This cover closes a waterproof steering servo and hangs it in the vehicle; 3,000 are needed a year. Measured from the case's middle and top face (z = 0), it meets a 59.4 × 29.5 mm case, a 1.2 mm thick deck flange of 56.44 × 26.94 mm centred on x = 0.15 with a 0.6 mm O-ring round it, M2.5 screws at ±26.3, ±11.4 ending at z = 5.3, and 6 mm rubber mounts on 67.6 × 18 mm at z = 5.6. At x = 15.5 it holds an 8 × 16 × 5 mm bearing (750 N) above a hub ending at z = 11.6, and seals a 7.98 mm shaft with a 1 mm O-ring below a horn at z = 19.5. Two 5.02 mm bushes, 4 mm long, go at x = -0.6 and -14.6; their pins end at z = 15.9. Gears turn below: on the output axis up to 25.4 mm across and z = 7.7, on the two pins up to 23.6 mm across and z = 11.3. A 3.1 mm pin, 9 mm off the output axis and reaching z = 10.6, must stop at ±80° under 870 N.

Bearing, bushes and flange must line up, so I mill the cover from 6061-T6 bar and cut all the inside seats in one set-up. Black anodising protects it.

The flange recess is 1.15 mm deep against a 1.2 mm flange. The cover therefore clamps the deck and leaves 0.05 mm at the seam, where the O-ring is squeezed 25%.

The bearing seat is 15.99 mm, 0.01 tight on the outer ring. Above it a closed groove, 9.7 mm across, leaves the shaft's O-ring 0.86 mm, a 14% squeeze. The bush seats are 5.00 mm, with narrower holes beyond for the pin ends.

The stop is an arc 3.4 mm wide whose round ends cup the pin, so the load spreads over its side. Two pockets beside the bushes lighten the plateau.

The ears are 2.7 mm thick and 75 mm overall, with a 0.5 mm fillet at the crown. Their mounting holes open to the ends by 2.2 mm slots.

The model, in CadQuery:

```python
"""Top cover. Origin: the middle of the joint face, 0.05 above the case's top face.
Sizes that end in _Z are heights above the underside of the servo, which lies 36.4 below the case's top face."""

import math
import cadquery as cq

LENGTH, WIDTH, HEIGHT, CORNER_R = 59.4, 29.5, 53.4, 0.7
TOP_SEAM_Z = 36.4
LEAD_IN = 0.3
EDGE_BREAK = 0.15
SCREW_X = 26.3
SCREW_Y = 11.4
SCREW_D = 2.5
OVER_EARS, EAR_R, EAR_Z, EAR_TOP_Z, EAR_FILLET = 75, 4, 42, 44.7, 0.5
MOUNT_X, MOUNT_Y, MOUNT_D, MOUNT_SLOT = 33.8, 9, 6, 2.2  # for four rubber servo mounts
CROWN_L, CROWN_W, CROWN_R, SHOULDER_Z = 59, 29.6, 4, 51
STEP_X, STEP_Z = -25.6, 51.5
PLATEAU_X, PLATEAU_W, PLATEAU_R, PLATEAU_BEVEL = -21.1, 25.8, 0.8, 0.5
RING_D, RING_Z, RING_BEVEL = 23.6, 54.5, 0.9
RING_NOTCHES, RING_NOTCH_D, RING_NOTCH_AT = 5, 4, 12.3
CAP_D, CAP_Z, CAP_BEVEL, SHAFT_HOLE = 16.4, 55.6, 0.3, 8.3
TOP_BREAK, EAR_BREAK_X = 0.2, 30  # broken edges of ears, mounting holes and shoulder
JOINT_X, JOINT_L, JOINT_W, JOINT_R = 0.15, 56.5, 27, 1.8
REBATE_W = 0.75
REBATE_DEPTH = 0.45
SEAM_GAP = 0.05


class Teeth:
    def __init__(self, module, count):
        self.module = module
        self.count = count


PINION_1, WHEEL_2 = Teeth(0.4, 13), Teeth(0.4, 57)
PINION_3, OUTPUT_WHEEL = Teeth(0.7, 11), Teeth(0.7, 35)
OUTPUT_X = 15.5
MIDDLE_X = OUTPUT_X - PINION_3.module * (PINION_3.count + OUTPUT_WHEEL.count) / 2
MOTOR_X = MIDDLE_X - PINION_1.module * (PINION_1.count + WHEEL_2.count) / 2
BUSH_D = 5
BUSH_L = 4
BUSH_PILOT = 4.8
HUB_TOP_Z = 48
BEARING_D = 16
BEARING_W = 5
RACE_RELIEF_D, RACE_RELIEF, END_PLAY = 13, 0.15, 0.1
BEARING_FIT = 0.01  # the outer ring is pressed in at the bench and the inner ring slides on the shaft, so no press force crosses the balls
RECESS_D = BEARING_D - BEARING_FIT
GLAND_D = 9.7
GLAND_W = 1.3
GLAND_TOP_Z = 55
STOP_D = 3.1
STOP_AT = 9
STOP_TRAVEL = 80
GEAR_ROOM_R, GEAR_ROOM_Z, CEILING_Z, PIN_END_Z = 12.9, 44.4, HUB_TOP_Z + END_PLAY, 52.6
BEARING_WAY_D, STOP_ARC_W = 16.6, 3.4
BEARING_SEAT_Z = CEILING_Z + BEARING_W
RELIEF_L, RELIEF_W, RELIEF_R, RELIEF_X, RELIEF_Y, RELIEF_Z = 26, 7.4, 3.2, -6.7, 7.7, 52.2
COVER_THREAD = 5.2
DECK_TOP_Z = 37.6
COVER_Z = TOP_SEAM_Z + SEAM_GAP
SCREWS = [(i * SCREW_X, j * SCREW_Y) for i in (-1, 1) for j in (-1, 1)]
MOUNTS = [(i * MOUNT_X, j * MOUNT_Y) for i in (-1, 1) for j in (-1, 1)]
PINS = [(MIDDLE_X, 0), (MOTOR_X, 0)]


def level(z, x=0):
    return cq.Workplane("XY", origin=(x, 0, z - COVER_Z))


def rounded(length, width, r):
    return cq.Sketch().rect(length, width).vertices().fillet(r)


def seat(d, depth, lead=LEAD_IN):
    """A flat-bottomed hole toward +z with its lead-in chamfer, to be subtracted."""
    return (
        cq.Workplane("XZ")
        .polyline([(0, 0), (d / 2 + lead, 0), (d / 2, lead), (d / 2, depth), (0, depth)])
        .close()
        .revolve(360, (0, 0), (0, 1))
    )


def joint(top_z, grow=0):
    return (
        level(COVER_Z, JOINT_X)
        .placeSketch(rounded(JOINT_L + 2 * grow, JOINT_W + 2 * grow, JOINT_R + grow))
        .extrude(top_z - COVER_Z)
    )


def plateau(start_x, z, top_z):
    half = PLATEAU_W / 2
    return (
        level(z)
        .moveTo(OUTPUT_X, -half)
        .threePointArc((OUTPUT_X + half, 0), (OUTPUT_X, half))
        .lineTo(start_x, half)
        .lineTo(start_x, -half)
        .close()
        .extrude(top_z - z)
        .edges("|Z and <X")
        .fillet(PLATEAU_R)
    )


def gear_room(start_x, end_x, top_z):
    return (
        level(COVER_Z, (start_x + end_x) / 2)
        .slot2D(end_x - start_x + 2 * GEAR_ROOM_R, 2 * GEAR_ROOM_R)
        .extrude(top_z - COVER_Z)
    )


def upper_room():
    """Room for the gears on the two pins, the bearing's way in, and the arc whose two round ends cup the stop pin."""
    end = math.radians(STOP_TRAVEL) - (STOP_ARC_W - STOP_D) / 2 / STOP_AT
    inner, outer = STOP_AT - STOP_ARC_W / 2, STOP_AT + STOP_ARC_W / 2
    c, s = math.cos(end), math.sin(end)
    bearing_way = level(COVER_Z, OUTPUT_X).circle(BEARING_WAY_D / 2).extrude(CEILING_Z - COVER_Z)
    stop_arc = (
        level(COVER_Z, OUTPUT_X)
        .moveTo(outer * c, -outer * s)
        .threePointArc((outer, 0), (outer * c, outer * s))
        .tangentArcPoint((inner * c, inner * s), relative=False)
        .threePointArc((inner, 0), (inner * c, -inner * s))
        .tangentArcPoint((outer * c, -outer * s), relative=False)
        .close()
        .extrude(CEILING_Z - COVER_Z)
    )
    return gear_room(MOTOR_X, MIDDLE_X, CEILING_Z).union(bearing_way).union(stop_arc)


def reliefs():
    """Two pockets that lighten the plateau beside the bushes."""
    return (
        level(CEILING_Z)
        .pushPoints([(RELIEF_X, RELIEF_Y), (RELIEF_X, -RELIEF_Y)])
        .placeSketch(rounded(RELIEF_L, RELIEF_W, RELIEF_R))
        .extrude(RELIEF_Z - CEILING_Z)
    )


def broken_edge(length, r, z):
    inside = (
        level(z - TOP_BREAK)
        .placeSketch(rounded(length, WIDTH, r))
        .extrude(TOP_BREAK, taper=45)
    )
    return (
        level(z - TOP_BREAK)
        .placeSketch(rounded(length + 2, WIDTH + 2, r + 1))
        .extrude(TOP_BREAK)
        .cut(inside)
    )


crown = level(EAR_TOP_Z).placeSketch(rounded(CROWN_L, CROWN_W, CROWN_R)).extrude(HEIGHT - EAR_TOP_Z)
over_ears = level(EAR_TOP_Z).rect(2 * OVER_EARS, 2 * WIDTH).extrude(HEIGHT - EAR_TOP_Z).cut(crown)
crown_foot = over_ears.faces("<Z").val().innerWires()[0].Edges()
over_ears = over_ears.newObject(crown_foot).fillet(EAR_FILLET)

# Skirt, ears and crown
cover = (
    level(COVER_Z)
    .placeSketch(rounded(LENGTH, WIDTH, CORNER_R))
    .extrude(EAR_Z - COVER_Z)
    .faces("<Z")
    .edges()
    .chamfer(EDGE_BREAK)
)
mount_holes = level(EAR_Z).pushPoints(MOUNTS).circle(MOUNT_D / 2).extrude(SHOULDER_Z - EAR_Z)
mount_slots = (
    level(EAR_Z)
    .pushPoints([(x / MOUNT_X * OVER_EARS / 2, y) for x, y in MOUNTS])
    .rect(OVER_EARS - 2 * MOUNT_X, MOUNT_SLOT)
    .extrude(SHOULDER_Z - EAR_Z)
)
ears = (
    level(EAR_Z)
    .placeSketch(rounded(OVER_EARS, WIDTH, EAR_R))
    .extrude(SHOULDER_Z - EAR_Z)
    .cut(mount_holes)
    .cut(mount_slots)
)
cover = cover.union(ears).cut(over_ears)

# Broken edges of the shoulder, the ears and the mounting holes
between_ears = cq.Workplane("XY").box(
    2 * EAR_BREAK_X, 2 * WIDTH, EAR_TOP_Z - TOP_SEAM_Z, centered=(True, True, False)
)
mount_break = cq.Solid.makeCone(
    MOUNT_D / 2 - TOP_BREAK, MOUNT_D / 2 + TOP_BREAK, 2 * TOP_BREAK
)
cover = (
    cover.cut(broken_edge(OVER_EARS, EAR_R, EAR_TOP_Z).cut(between_ears))
    .cut(broken_edge(CROWN_L, CROWN_R, SHOULDER_Z))
    .cut(level(EAR_TOP_Z - 2 * TOP_BREAK).pushPoints(MOUNTS).eachpoint(mount_break))
)

# Step and label plateau
cover = cover.union(plateau(STEP_X, SHOULDER_Z, STEP_Z)).union(
    plateau(PLATEAU_X, STEP_Z, HEIGHT).faces(">Z").edges().chamfer(PLATEAU_BEVEL)
)

# Shaft boss: a bevelled ring with five notches, and a cap
notches = (
    level(HEIGHT, OUTPUT_X)
    .polarArray(RING_NOTCH_AT, 0, 360, RING_NOTCHES)
    .circle(RING_NOTCH_D / 2)
    .extrude(CAP_Z - HEIGHT)
)
ring = (
    level(HEIGHT, OUTPUT_X)
    .circle(RING_D / 2)
    .extrude(RING_Z - HEIGHT)
    .faces(">Z")
    .edges()
    .chamfer(RING_BEVEL)
    .cut(notches)
)
cap = (
    level(HEIGHT, OUTPUT_X)
    .circle(CAP_D / 2)
    .extrude(CAP_Z - HEIGHT)
    .faces(">Z")
    .edges()
    .chamfer(CAP_BEVEL)
)
cover = cover.union(ring.union(cap))

# O-ring rebate, recess for the deck and gear rooms
cover = (
    cover.cut(joint(TOP_SEAM_Z + REBATE_DEPTH, REBATE_W))
    .cut(joint(DECK_TOP_Z))
    .cut(gear_room(MOTOR_X, OUTPUT_X, GEAR_ROOM_Z))
    .cut(upper_room())
    .cut(reliefs())
)

# Bearing seat, O-ring groove, bush seats and tapped corners
cover = cover.cut(seat(RECESS_D, BEARING_W).translate((OUTPUT_X, 0, CEILING_Z - COVER_Z)))
for d, z in ((RACE_RELIEF_D, BEARING_SEAT_Z + RACE_RELIEF), (SHAFT_HOLE, CAP_Z)):
    cover = cover.cut(level(CEILING_Z, OUTPUT_X).circle(d / 2).extrude(z - CEILING_Z))
cover = cover.cut(level(GLAND_TOP_Z - GLAND_W, OUTPUT_X).circle(GLAND_D / 2).extrude(GLAND_W))
for x, y in PINS:
    cover = cover.cut(seat(BUSH_D, BUSH_L).translate((x, y, CEILING_Z - COVER_Z)))
cover = cover.cut(
    level(CEILING_Z).pushPoints(PINS).circle(BUSH_PILOT / 2).extrude(PIN_END_Z - CEILING_Z)
).cut(
    level(DECK_TOP_Z).pushPoints(SCREWS).circle(SCREW_D / 2).extrude(COVER_THREAD)
)

result = cover
```
